A pawl in a subsea lifting latch swings on this pin, and the pin carries 17 kN across its middle, twice that at proof load.

Measure from the outer face of the first cheek. The cheeks are each 12.5 thick and 68 over their outer faces. The hole is 20 mm across down to 64, then 16.5 to the far face at 68. Between the cheeks two bushes of 20 mm bore, 20 long each, carry the pawl, spread over 42.5.

The pin goes in from the first cheek's side and must come out again with hand tools. On that side a lifting ring passes close by: stay within 26 across and 5 proud. On the far side 10 mm is free. Seawater, no grease. We fit three to a latch, so 60 a year.

Bending sizes this pin. The cheeks' reactions lie about 26 mm from the middle and the bushes' loads about 11, so the moment is roughly 130 N m. On 20 mm that gives 165 MPa, and 330 at proof. Ordinary 316 yields at about 205, so I take duplex 2205, at 450, turned from bar.

The shank is 19.95 across and 63.5 long. It runs through the first cheek and bears on 8 mm of the second, less its chamfer.

A head 25 across and 4.5 high stops it on the first cheek, inside the room the ring leaves. The tail is 16 across, carries no load, and passes the smaller hole. It has a groove for a standard 16 mm circlip, 0.3 beyond the far face, so the pin has a little end play and comes out with circlip pliers. It ends 6 mm proud.

The model, in CadQuery:

```python
"""Pawl pin."""

import cadquery as cq

CHEEKS_W = 68
RUNNING_PLAY = 0.05
END_PLAY = 0.3
PIN_D = 20
PIN_SHANK_L = 63.5
PIN_HEAD_D, PIN_HEAD_H, PIN_TAIL_D, PIN_L = 25, 4.5, 16, 74
CLIP_GROOVE_D = 15.2
CLIP_GROOVE_W = 1.1
CLIP_GROOVE_Z = CHEEKS_W + END_PLAY


def groove(floor_d, mouth_d, z, width):
    """A groove's ring, carried past its mouth."""
    return (
        cq.Workplane("XY", origin=(0, 0, z))
        .circle(mouth_d / 2 + 0.5)
        .circle(floor_d / 2)
        .extrude(width)
    )


head = cq.Workplane("XY").circle(PIN_HEAD_D / 2).extrude(PIN_HEAD_H).faces(">Z").chamfer(0.7)
shank = (
    cq.Workplane("XY")
    .circle((PIN_D - RUNNING_PLAY) / 2)
    .extrude(-PIN_SHANK_L)
    .faces("<Z")
    .chamfer(1)
)
tail = (
    cq.Workplane("XY")
    .circle((PIN_TAIL_D - RUNNING_PLAY) / 2)
    .extrude(-PIN_L)
    .faces("<Z")
    .chamfer(1)
)

pin = (
    head.union(shank)
    .union(tail)
    .cut(groove(CLIP_GROOVE_D, PIN_TAIL_D, -CLIP_GROOVE_Z - CLIP_GROOVE_W, CLIP_GROOVE_W))
)

result = pin
```
